A child steers a toy scooter by this bar, which is welded across the top of a 22.2 mm steel stem notched for a bar of the same diameter. Two foam grips, each 96 mm long, start 49 mm from the middle and are stretched on; a button housing is clamped round the bar 30 mm to the right and has a 4.6 mm peg on its front side that must stop it from turning. Either end may be pulled with 100 N, outdoors in the dry, on 60,000 scooters a year.

The grips end 49 + 96 = 145 mm from the middle, so the bar is 290 mm long. Mild steel tube welds directly to the stem, and 22.2 mm is a stock size that needs only sawing.

A 1.2 mm wall is ample. With 100 N at the end, the lever to the stem's side is 134 mm, so 13.4 N m/394 mm³ gives 34 MPa against a yield of 235, which also leaves room for the peak at the edge of the peg's hole.

The one other feature is a 5 mm hole for the housing's peg, drilled 30 mm right of the middle through the front wall only. The rear wall stays whole. The bar is powder coated after welding, which also covers the joint.

The part in FreeCAD (millimetres):

```python
"""Crossbar, drawn along z from its middle: -z is the rider's right, -x the front."""

import FreeCAD as App
import Part
from FreeCAD import Vector

BAR_D = 22.2
BAR_WALL = 1.2
BAR_L = 290
POD_Y = 30
POD_KEY = 5

bar_end = Vector(0, 0, -BAR_L / 2)
bar = Part.makeCylinder(BAR_D / 2, BAR_L, bar_end).cut(
    Part.makeCylinder(BAR_D / 2 - BAR_WALL, BAR_L, bar_end)
)
key = Part.makeCylinder(POD_KEY / 2, BAR_D, Vector(0, 0, -POD_Y), Vector(-1, 0, 0))

result = bar.cut(key)
Part.show(result)
```
